A chuck body has to be centred on an A2-8 spindle nose and stay true when it is taken off and refitted. Design the piece between them.

Datum: the body's seating face, with distances toward the spindle.

- Body: recess 220 across, its floor at the datum and its mouth at 5; three M8 threads on a 196 circle, at 15, 135 and 255° from one jaw's centreline (anticlockwise, seen from the jaws), hold this piece to it.
- Spindle: taper 139.719 at its face, 7°7'30" a side, cone 16 high; a 23.8 drive button on the 171.4 bolt circle, in line with the jaws.
- Six M16 screws pass through on that circle, at 60, 90, 120, 240, 270 and 300° from the same centreline.
- The chuck's plunger, 148 across, comes back 9 past the datum. It must stop there and never touch the cone.
- The close fit in the recess must come apart for service.
- Speeds reach 4,200 rpm, so balance counts.
- 600 a year.

Taper and stop face must not wear or bruise, so this is a 20MnCr5 forged ring, turned, case hardened, and ground on taper, rim and faces.

The plunger needs 9 mm and the cone 16. One more for clearance makes the thickness 26. A well 149 across and 9 deep takes the plunger, and its floor is the rear stop. Behind it the taper runs open at both ends, so the wheel passes through.

The rim is 219.98, with 0.02 of play in the recess. Three M8 screws hold the piece to the body, their heads sunk in counterbores. Three more holes between them are threaded M8, so the same screws jack it off.

The drive button enters a pocket 24.25 across and 10 deep. A twin opposite keeps the balance. Six 17 mm holes pass the M16 screws.

CAD program (CadQuery, mm):

```python
"""Adapter.

Z is the spindle axis. The body's seating face, the brief's datum, is z = -95, and the spindle lies toward -z.
"""

import math
import cadquery as cq

EDGE = 0.5  # fillet in the well's corner
LEAD = 1  # lead-in chamfers
BODY_L = 100
RECESS_D, RECESS_DEEP = 220, 5  # mounting recess of a 10-inch power chuck
BORE_D = 148
SEAT_Z = RECESS_DEEP - BODY_L
BOLT_CIRCLE, BOLT_ANGLES = 171.4, (60, 90, 120, 240, 270, 300)  # A2-8 nose
BOLT_HOLE = 17
STROKE = 20
TAIL_Z = -84  # rear end of the plunger when forward; drawn back, it stays 1 ahead of the spindle nose
ADAPTER_T, ADAPTER_PLAY = 26, 0.02  # thick enough to keep the drive out of the nose, which is 16 high
WELL_D, WELL_Z = BORE_D + 1, TAIL_Z - STROKE  # its floor is the plunger's rear stop
TAPER_D, TAPER_ANGLE = 139.719, 7.125
TAPER = math.tan(math.radians(TAPER_ANGLE))
BUTTON_D, BUTTON_DEEP, BUTTON_ANGLES = 24.25, 10, (0, 180)  # pocket for the drive button, and its twin for balance
ADAPTER_CIRCLE = 196
ADAPTER_ANGLES = (15, 135, 255)
JACK_ANGLES = (75, 195, 315)  # threads in which its own screws jack it off
ADAPTER_SCREW, ADAPTER_HOLE, ADAPTER_CBORE, ADAPTER_SEAT = (8, 30), 9, 14, 9
NOSE_Z = SEAT_Z - ADAPTER_T


def circle(d, angles):
    """Places (x, y) on a circle of holes."""
    return [(d / 2 * math.cos(math.radians(a)), d / 2 * math.sin(math.radians(a))) for a in angles]


def rear(z):
    """The plane at z, seen from the spindle."""
    return cq.Plane(origin=(0, 0, z), xDir=(1, 0, 0), normal=(0, 0, -1))


rim, mouth, well = (RECESS_D - ADAPTER_PLAY) / 2, TAPER_D / 2, WELL_D / 2
adapter = (
    cq.Workplane("XZ")
    .moveTo(well, SEAT_Z)
    .lineTo(well, WELL_Z + EDGE)
    .tangentArcPoint((well - EDGE, WELL_Z), relative=False)
    .lineTo(mouth - (WELL_Z - NOSE_Z) * TAPER, WELL_Z)
    .lineTo(mouth - LEAD * TAPER, NOSE_Z + LEAD)
    .lineTo(mouth + LEAD, NOSE_Z)
    .lineTo(rim - LEAD, NOSE_Z)
    .lineTo(rim, NOSE_Z + LEAD)
    .lineTo(rim, SEAT_Z - LEAD)
    .lineTo(rim - LEAD, SEAT_Z)
    .close()
    .revolve(360, (0, 0), (0, 1))
)
adapter = (
    adapter.copyWorkplane(cq.Workplane(rear(NOSE_Z)))
    .pushPoints([(x, -y) for x, y in circle(BOLT_CIRCLE, BOLT_ANGLES)])
    .hole(BOLT_HOLE)
)
for angles, d in (ADAPTER_ANGLES, ADAPTER_HOLE), (JACK_ANGLES, ADAPTER_SCREW[0]):
    adapter = (
        adapter.pushPoints([(x, -y) for x, y in circle(ADAPTER_CIRCLE, angles)])
        .cboreHole(d, ADAPTER_CBORE, ADAPTER_SEAT)
    )
adapter = (
    adapter.pushPoints(circle(BOLT_CIRCLE, BUTTON_ANGLES))
    .circle(BUTTON_D / 2)
    .cutBlind(-BUTTON_DEEP)
)

result = adapter
```
